In eyelet pliers, this lever straddles a second one that crosses it. Sizes run from the pivot axis and the closed tool's centre plane. The jaw lies on one side of that plane, the handle on the other.

- Second lever: 11.5 mm over its cheeks, turns inside this one and is threaded through it handle first.
- Opened 45°, its straight edge must be stopped on the line from 13.7 mm handle side, 5.2 mm down, to 2.1 mm jaw side, 10.6 mm down.
- Pivot pin: 5.9 mm shank one side, 4.9 mm tail the other.
- Die: 5.2 mm tail, axis 33 mm up; shoulder 7.3 mm from the centre plane.
- Work reaches down the centre plane to 13 mm above the pivot.
- Load: 400 N on the handle 90 mm down, 1,090 N at the die.
- Handle: within 110 mm down; a 1.2 mm vinyl grip is moulded round it from about 24 mm down; a return spring presses outward inside it, 20 mm down.
- Damp sheds; 100,000 a year.

The lever must be hollow for its partner and strong enough for 36,000 N·mm. One channel pressed from 1.5 mm C45 strip does both, and suits 100,000 a year.

The web is cut away round the pivot, leaving two cheeks 11.9 mm apart: 0.2 mm a side for the second lever. The window's end forms two ledges that meet its edge flat. They sit 0.2 mm back from the nominal line, since both trimmed edges may be left 0.1 mm full.

The cheeks are 14.9 mm over the outside and ease to a 13.5 mm jaw and an 11.5 mm handle; sharp steps would be hard to press. The handle's back is rounded at 5.5 mm for the palm.

The pivot holes are 6 and 5 mm, the die hole 5.3 mm. At the jaw's root, 5.1 mm deep, 1,090 N × 10.2 mm / 16.4 mm³ gives about 680 MPa. The steel is therefore hardened to 42 HRC, then nickel-chrome plated against damp.

CAD program (FreeCAD, mm):

```python
"""Outer lever."""

import FreeCAD as App
import Part
from FreeCAD import Vector
import math

SHEET, SIDE_PLAY = 1.5, 0.2  # the play on each side takes up the scatter of two hardened and plated pressings
OPEN = 22.5  # each lever, from where the dies are in line on a finished eyelet
JAW_WIDTH, JAW_R = 13.5, 3
HANDLE_WIDTH, HANDLE_R = 11.5, 5.5
INNER_WIDTH = HANDLE_WIDTH  # over the cheeks
OUTER_WIDTH = INNER_WIDTH + 2 * (SIDE_PLAY + SHEET)
WEB, REACH = 7.3, 33  # from the pivot to the jaw's face, and to the die's axis
BACK = [(WEB, 45), (WEB, 21), (-10, 5.5), (-22.5, -38), (-21.5, -78), (-26.5, -112)]
BACK_RADII = [4, 15, 115, 200]
RIM = [(11.2, 45), (13.3, 6), (6, -9), (-7.5, -20), (-14.5, -48), (-14.5, -98), (-35, -109)]
RIM_RADII = [4, 15, 32, 100, 16]
MOUTH, TRIM_FULL = 40, 0.1  # the open side of a channel before it is trimmed; an edge leaves the trim die so much full
DRAW = 28  # the press stroke leans so far from Y, and the steps in the walls run with it
HANDLE_STEP = (-21.5, -12)  # along the blank; it ends clear of the grip
OUTER_STEP = (12.5, 18.5)
CHEEK_EDGE = [(3.5, 20), (2, 12.3), (-6.5, 4.7)]
SPREAD = App.Rotation(Vector(0, 0, 1), 2 * OPEN)
HEEL, CROTCH = (
    SPREAD.multVec(Vector(-y, z, 0)) for y, z in RIM[1:3]
)  # the second lever's rim has the same outline: the ends of its straight edge, seen from this lever with the tool open
LEDGE = App.Placement(HEEL, App.Rotation(Vector(1, 0, 0), CROTCH - HEEL))
OUTER_WINDOW = (
    CHEEK_EDGE + [tuple(LEDGE.multVec(Vector(along, -2 * TRIM_FULL, 0)))[:2] for along in (5.2, -3)],
    [12, 20, 2.2],
)
OUTER_NOTCHES = [(9, 13, 17.6), (8, -10.5, -19.3)]
PIVOT_HOLE, TAIL_HOLE, DIE_HOLE = 6, 5, 5.3
ACROSS = (Vector(0, 0, 0), Vector(1, 0, 0), -DRAW)  # turns XY square to the blank's length
BLANK = (Vector(0, 0, 0), Vector(1, 0, 0), 90 - DRAW)  # turns XY into the blank, Y along its length


def side_block(corners, radii, far, half_width, inset=0):
    """The area between a side outline and the line y = far, extruded to both sides."""
    points = [Vector(-half_width, y, z) for y, z in corners]
    edges = []
    last = points[0]
    for before, corner, after, radius in zip(points, points[1:], points[2:], radii):
        to_before = (before - corner).normalize()
        to_after = (after - corner).normalize()
        half_angle = to_before.getAngle(to_after) / 2
        tangent = radius / math.tan(half_angle)
        start, end = corner + to_before * tangent, corner + to_after * tangent
        middle = corner + (to_before + to_after).normalize() * (radius / math.sin(half_angle) - radius)
        edges.append(Part.LineSegment(last, start).toShape())
        edges.append(Part.Arc(start, middle, end).toShape())
        last = end
    rest = [
        last,
        points[-1],
        Vector(-half_width, far, corners[-1][1]),
        Vector(-half_width, far, corners[0][1]),
        points[0],
    ]
    edges += [Part.LineSegment(a, b).toShape() for a, b in zip(rest, rest[1:])]
    side = Part.Face(Part.Wire(edges))
    if inset:
        side = side.makeOffset2D(-inset, 2)  # sharp corners
    return side.extrude(Vector(2 * half_width, 0, 0))


def slot(middle, length, across):
    """A round-ended face in XY, lengthwise along Y."""
    r = across / 2
    low, high = middle - length / 2 + r, middle + length / 2 - r
    return Part.Face(
        Part.Wire(
            [
                Part.LineSegment(Vector(r, low, 0), Vector(r, high, 0)).toShape(),
                Part.Arc(Vector(r, high, 0), Vector(0, high + r, 0), Vector(-r, high, 0)).toShape(),
                Part.LineSegment(Vector(-r, high, 0), Vector(-r, low, 0)).toShape(),
                Part.Arc(Vector(-r, low, 0), Vector(0, low - r, 0), Vector(r, low, 0)).toShape(),
            ]
        )
    )


def trough(width, radius, inset):
    """A round-nosed bar of one width that follows the lever's back, inset under the outer face."""
    across = width - 2 * inset
    middle = BACK[-1][1] / 2
    outline = (
        slot(middle, 2 * (REACH - middle) + across, across)
        .extrude(Vector(0, 0, 4 * MOUTH))
        .translated(Vector(0, 0, -2 * MOUTH))
        .rotated(Vector(0, 0, 0), Vector(1, 0, 0), 90)
    )
    bar = side_block(BACK, BACK_RADII, MOUTH, width, inset).common(outline).Solids[0]
    # the edges round the back, without those that lie level at the tail
    edges = [
        edge for edge in bar.Edges if edge.CenterOfMass.y < MOUTH / 2 and edge.BoundBox.ZLength > 0.01
    ]
    return bar.makeFillet(radius - inset, edges)


def stretch(bar, start, end):
    """The piece of a bar between two stations along the blank."""
    slab = Part.makeBox(8 * MOUTH, 8 * MOUTH, end - start, Vector(-4 * MOUTH, -4 * MOUTH, start))
    return bar.common(slab.rotated(*ACROSS))


def step(span, first, last, inset, count=8):
    """A loft that eases from one (width, radius) to the next."""
    sections = []
    for k in range(count + 1):
        eased = (1 - math.cos(math.pi * k / count)) / 2
        width = first[0] + (last[0] - first[0]) * eased
        radius = last[1] + (first[1] - last[1]) * (1 - eased) ** 3  # the back is flat again by the window's end
        station = span[0] + (span[1] - span[0]) * k / count
        plane = Part.makePlane(4 * MOUTH, 4 * MOUTH, Vector(-2 * MOUTH, -2 * MOUTH, station)).rotated(*ACROSS)
        sections.append(trough(width, radius, inset).common(plane).Faces[0].OuterWire)
    return Part.makeLoft(sections, True, False, False, 8)


def channel(width, jaw_step, inset):
    """Handle, cheeks and jaw as one solid: the lever's outside, or with an inset its hollow."""
    handle, cheeks, jaw = (HANDLE_WIDTH, HANDLE_R), (width, JAW_R), (JAW_WIDTH, JAW_R)
    return (
        stretch(trough(*cheeks, inset), HANDLE_STEP[1], jaw_step[0])
        .fuse(step(HANDLE_STEP, handle, cheeks, inset))
        .fuse(step(jaw_step, cheeks, jaw, inset))
        .fuse(stretch(trough(*handle, inset), -4 * MOUTH, HANDLE_STEP[0]))
        .fuse(stretch(trough(*jaw, inset), jaw_step[1], 4 * MOUTH))
    )


width = OUTER_WIDTH
jaw_step = OUTER_STEP
window = OUTER_WINDOW
notches = OUTER_NOTCHES
near_hole = TAIL_HOLE

part = (
    channel(width, jaw_step, 0)
    .cut(channel(width, jaw_step, SHEET))
    .common(side_block(RIM, RIM_RADII, -2 * MOUTH, MOUTH))
    .cut(side_block(*window, -MOUTH, width))
)
for across, root, end in notches:
    notch = slot(root, 2 * abs(end - root), across).extrude(Vector(0, 0, MOUTH / 2))
    part = part.cut(notch.rotated(*BLANK))
for way, hole in ((-1, near_hole), (1, PIVOT_HOLE)):
    part = part.cut(Part.makeCylinder(hole / 2, width, Vector(0, 0, 0), Vector(way, 0, 0)))
part = part.cut(Part.makeCylinder(DIE_HOLE / 2, 2 * SHEET, Vector(0, WEB, REACH), Vector(0, 1, 0)))

result = part.removeSplitter()
Part.show(result)
```
